In flight the drone's pod hangs from its wing. This part takes the two front wing screws and passes their load into a frame of the pod.

The frame is 3 mm plywood. Its top beam is 21 mm high and open below. Take as datum the beam's rear face, at its underside, on the centreline. The part sits behind that face, between pod walls that are about 134 mm apart at the beam's top.

The wing's M5 screws come from above, 28 mm to each side. Each clamps through a metal sleeve, 7 mm across, whose lower end rests 25.8 mm up and 6.6 mm behind the face. The axes lean back by 2° at the top. Round each sleeve the wing has an 11 mm recess, which is to locate it.

The pod and its contents weigh 5.5 kg with the heaviest camera, centred well ahead of the screws. At 3.5 g that pulls about 290 N here. The wing comes off for service, so the threads must last. One per aircraft, 100 a year.

The load pulls the part up and off the frame, which is the wrong way for a glued face alone. So a hook, 70 mm wide, reaches under the beam, and the bond mainly keeps it in place. The hook bears with 290 / (70 x 3) = 1.4 MPa on the plywood.

The body is a beam 14 mm deep and 9 mm high, trimmed to the pod's walls. The hook's 2.5 mm web runs down the frame's face and spans both screws.

Two spigots of 10.5 mm rise into the wing's 11 mm recesses and locate it. They lean with the screws, by 2°. Each holds a flanged brass M5 insert, 8 mm long, melted into a 6.4 mm hole. The flange lies flush in the spigot's top, so the wing's metal sleeve clamps on brass and the nylon can't creep under the screw.

Tilted spigots and a hook on the far side suit sintering in PA12. It stays unpainted inside the pod.

The model, in FreeCAD:

```python
"""Front wing seat, in the aircraft's axes: x forward, y to the left, z up. The brief's datum is at (29, 0, 165)."""

import math
import FreeCAD as App
import Part
from FreeCAD import Vector

SIDES = (1, -1)  # left, right
GLUE = 0.1
PLY = 3
M5_CLEAR = 5.5
WING_Z = 202
INCIDENCE = 2
BOLT_Y = 28
WING_BOLTS = [(22, -12, 20, 26, 45), (-150, -4, 11, 17, 30)]  # x, the rib's lower and upper pad, the head's seat, M5 length
BOLT_SPIGOT = 10.5
BOLT_INSERT = (6.4, 8)
INSERT_FLANGE = (8.5, 1)
POD_ROWS = [
    (-373, 27, 143, 197, 170, 2, 2), (-320, 38, 115, 205, 164, 2, 2.3), (-250, 54, 62, 214, 150, 2.1, 3), (-200, 65, 20, 221, 138, 2.1, 3.8),
    (-150, 72, -2, 227, 130, 2.1, 4.5), (-40, 78, -2, 238, 125, 2.2, 4.5), (90, 79, -2, 235, 125, 2.3, 4.5), (220, 78, -2, 230, 128, 2.5, 4.5),
    (305, 75, -2, 226, 132, 2.5, 4.5), (345, 72, 14, 223, 136, 2.5, 4.5), (400, 67, 72, 217, 148, 2.4, 4), (435, 62, 110, 212, 155, 2.3, 3.2),
    (480, 53, 123, 204, 157, 2.2, 2.8), (540, 36, 130, 188, 154, 2.1, 2.4), (575, 20, 137, 169, 151, 2, 2), (594, 5, 143, 153, 148, 2, 2)]
POD_WALL = 1.4
POD_DRAFT = (3, 1.5)
POD_ROOM = POD_WALL + GLUE
FRAMES = {"rear": (-158.5, PLY), "spar": (30.5, PLY), "hatch": (219.5, 4), "nose": (441.5, PLY)}  # x, thickness
SEAT_TOP, SEAT_W, SEAT_H, SEAT_HOOK, BEAM_Z = 186, 14, 9, (70, 2.5), 165  # BEAM_Z: the underside of the frames' top beams
WING = App.Placement(Vector(0, 0, WING_Z), App.Rotation(Vector(0, 1, 0), -INCIDENCE))


def post(d, z0, z1):
    return Part.makeCylinder(d / 2, z1 - z0, Vector(0, 0, z0))


def block(xs, ys, zs):
    return Part.makeBox(*(abs(b - a) for a, b in (xs, ys, zs)), Vector(min(xs), min(ys), min(zs)))


def about(middle, size):
    return middle - size / 2, middle + size / 2


def steps(start, end, count):
    return [start + (end - start) * k / count for k in range(count + 1)]


def curve(points, tangents):
    spline = Part.BSplineCurve()
    spline.interpolate(Points=points, Parameters=[float(k) for k in range(len(points))],
                       InitialTangent=tangents[0], FinalTangent=tangents[1])
    return spline.toShape()


def pod_row(x):
    """The row at x, on curves that pass through the given rows and never overshoot them."""
    rates = [[(v - u) / (b[0] - a[0]) for u, v in zip(a, b)] for a, b in zip(POD_ROWS, POD_ROWS[1:])]
    k = min(max(sum(row[0] <= x for row in POD_ROWS) - 1, 0), len(rates) - 1)
    slope = lambda i: [2 * p * q / (p + q) if p * q > 0 else 0 for p, q in zip(rates[max(i - 1, 0)], rates[min(i, len(rates) - 1)])]
    h = POD_ROWS[k + 1][0] - POD_ROWS[k][0]
    t = (x - POD_ROWS[k][0]) / h
    return [(1 + 2 * t) * (1 - t) ** 2 * a + t * (1 - t) ** 2 * h * p + t * t * (3 - 2 * t) * b + t * t * (t - 1) * h * q
            for a, b, p, q in zip(POD_ROWS[k], POD_ROWS[k + 1], slope(k), slope(k + 1))]


def pod_point(x, angle, inset=0):
    """On the left side, from the keel (-90) to the spine (90)."""
    if inset:
        here, nudge = pod_point(x, angle), math.copysign(0.01, -angle)
        out = ((pod_point(x, angle + nudge) - here) * (1 / nudge)).cross(pod_point(x + 0.01, angle) - here)
        out.normalize()
        flat = Vector(0, out.y * (abs(angle) < 90), out.z)
        return here - flat * (inset / flat.Length ** 2)
    _, half, keel, top, widest, above, below = pod_row(x)
    c, s, n = math.cos(math.radians(angle)), math.sin(math.radians(angle)), above if angle > 0 else below
    r = (abs(c) ** n + abs(s) ** n) ** (-1 / n)
    y = half * r * c
    return Vector(x, y, widest + r * s * (top - widest if angle > 0 else widest - keel) - y * s * math.tan(math.radians(POD_DRAFT[angle > 0])))


def pod_side(x, inset=0, hand=1):
    points = [Vector(p.x, hand * max(p.y, 0), p.z) for p in (pod_point(x, angle, inset) for angle in steps(-90, 90, 16))]
    keel, spine = (math.tan(math.radians(draft)) for draft in POD_DRAFT)
    return curve(points, [Vector(0, hand, keel) * abs(points[1].y), Vector(0, -hand, spine) * abs(points[-2].y)])


def pod_wire(x, inset=0):
    return Part.Wire([pod_side(x, inset, hand) for hand in SIDES])


def pod_stations(start, end):
    """They run on past both ends, so that the surface is fair where it is cut."""
    pitch = 11
    start, end = start - 2 * pitch, end + 2 * pitch
    return steps(start, end, round((end - start) / pitch))


def pod_body(start, end, inset=0):
    return Part.makeLoft([pod_wire(x, inset) for x in pod_stations(start, end)], True)


def make_wing_seat(k):
    """A beam with two M5 inserts. The pod hangs on its hook, which reaches under a frame's top"""
    x, pad = WING_BOLTS[k][:2]
    frame_x, thickness = FRAMES[("spar", "rear")[k]]
    face = frame_x - SIDES[k] * (thickness / 2 + GLUE)
    beam = block((face, face - SIDES[k] * SEAT_W), (-90, 90), (SEAT_TOP - SEAT_H, SEAT_TOP))
    seat = beam.common(pod_body(x - 25, x + 25, POD_ROOM))
    width, wall = SEAT_HOOK
    seat = seat.fuse(block((face, face - SIDES[k] * wall), about(0, width), (BEAM_Z - GLUE - wall, SEAT_TOP)))
    seat = seat.fuse(block((face, face + SIDES[k] * (thickness + GLUE)), about(0, width), (BEAM_Z - GLUE - wall, BEAM_Z - GLUE)))
    seat = seat.removeSplitter()
    for s in SIDES:
        place = (WING * App.Placement(Vector(x, s * BOLT_Y, pad), App.Rotation())).toMatrix()
        seat = seat.fuse(post(BOLT_SPIGOT, -12, 0).transformed(place)).removeSplitter()
        for hole in (post(BOLT_INSERT[0], -BOLT_INSERT[1], 0),
                     post(INSERT_FLANGE[0] + GLUE, -INSERT_FLANGE[1], 0),
                     post(M5_CLEAR, -25, 0)):
            seat = seat.cut(hole.transformed(place))
    return seat.removeSplitter()


result = make_wing_seat(0)
Part.show(result)
```
